The left side rail carries a mower's lifting gear and hides two cables. Datum: its outer face, top and front end.

Front: welded to a cross tube 30 wide and 80 deep, mitred at 45 degrees, tops flush. Rear: a drive unit 115 across passes beside the end, with its axis 965 back and 61 down. A side plate is welded to the outer face.

Two crank pivots sit 240 and 640 back, 50 down, each in a welded sleeve of 24 diameter. If the deck catches on one corner at full lift force, a pivot takes up to 6.3 kN, acting 44.5 inside the outer face. The sleeve's inner weld must be flush, because the crank hubs turn 32 inside the outer face.

Two 5 mm cables enter from the inner side at 872 back and leave at 120 and 555, all 22 down, through 20 mm grommets. The body is held on top by M6 bolts at 570 and 795, 11 in from the outer face; only the top is reachable. The deck rises to 110 below the top. Quantity: 300 a year, used outdoors.

A closed tube supports each pivot sleeve in two walls and doubles as cable duct. I use S235 tube, 100 × 30 × 3, sawn to 900 with a 45 degree mitre. The drive unit begins at 965 − 57.5 = 907.5, so the end clears it by 7.5.

The pivot load acts 16 inside the middle of the inner wall, and the walls' middles are 27 apart. The inner wall therefore takes 6.3 × 43 / 27 = 10 kN. On 24 × 3 that is 139 MPa.

The sleeve holes go through both walls. The inner ones are countersunk to 28, so the weld sits in the chamfer and can be dressed flush for the crank hub. The three 20 mm cable holes pierce the inner wall only.

The inside of the top wall can't be reached with a nut, so it has two 9 mm holes, lightly countersunk, for flush M6 rivet nuts. Everything is drilled in a jig before welding.

The model, in build123d:

```python
"""Left rail. Its origin lies at the front end, 15 inside the outer face and 50 under the top; x points outward, y back, z up.
FRAME_X and SIDE_BOLTS' x count from the mower's middle, FRAME_TOP and RAIL_GROMMET_Z from the ground."""

from build123d import *

SIDES = (1, -1)  # left, right
TUBE_W, TUBE_H, TUBE_WALL, TUBE_R = 30, 100, 3, 5
FRAME_X, FRAME_TOP = 466, 354  # outer face and top of the rails
RAIL_X, RAIL_Z = FRAME_X - TUBE_W / 2, FRAME_TOP - TUBE_H / 2
RAIL_END = 900
RAIL_GROMMETS, RAIL_GROMMET_Z, RAIL_GROMMET_D = (120, 555, 872), 332, 20  # lamp, actuator, entry
PIVOT_Y = (240, 640)
PIVOT_SLEEVE_D = 24
PIVOT_WELD_D = 28  # the chamfer that takes the sleeve's weld, dressed flush
SIDE_BOLTS = [(s * 455, y) for s in SIDES for y in (570, 795)]
RIVET_NUT = (9, 10, 11.2, 6.5)  # M6: hole, head, length as set, thread
UP = (0, 0, 1)
LEFT = (1, 0, 0)
RIGHT = (-1, 0, 0)
FORE = (0, -1, 0)
AFT = (0, 1, 0)
CUT = Mode.SUBTRACT
FRONT_VIEW = Plane(origin=(0, 0, 0), x_dir=LEFT, z_dir=FORE)


def put(at, way=UP, x=None):
    """The place at which a piece's z points along way."""
    return Location(Plane(origin=at, x_dir=x or (AFT if abs(way[0]) == 1 else LEFT), z_dir=way))


def holes(d, points, way=UP, depth=20):
    """Drills holes that are centred on points."""
    with Locations(*[put(p, way) for p in points]):
        Cylinder(d / 2, depth, mode=CUT)


def tube_section(w, h, wall, r):
    with BuildSketch() as profile:
        RectangleRounded(w, h, r)
        RectangleRounded(w - 2 * wall, h - 2 * wall, r - wall, mode=CUT)
    return profile.sketch


with BuildPart() as rail:
    extrude(FRONT_VIEW * tube_section(TUBE_W, TUBE_H, TUBE_WALL, TUBE_R), RAIL_END, dir=AFT)
    split(bisect_by=Plane(origin=(0, TUBE_W / 2, 0), z_dir=(1, 1, 0)))
    holes(PIVOT_SLEEVE_D, [(TUBE_W / 2, y, 0) for y in PIVOT_Y], LEFT)
    with Locations(*[put((-TUBE_W / 2, y, 0), RIGHT) for y in PIVOT_Y]):
        CounterSinkHole(PIVOT_SLEEVE_D / 2, PIVOT_WELD_D / 2, 2 * TUBE_WALL, counter_sink_angle=90)
    holes(RAIL_GROMMET_D, [(-TUBE_W / 2, y, RAIL_GROMMET_Z - RAIL_Z) for y in RAIL_GROMMETS], LEFT, 3 * TUBE_WALL)
    with Locations(*[(x - RAIL_X, y, TUBE_H / 2) for x, y in SIDE_BOLTS[:2]]):
        CounterSinkHole(RIVET_NUT[0] / 2, RIVET_NUT[1] / 2, 2 * TUBE_WALL, counter_sink_angle=90)

result = rail.part
```
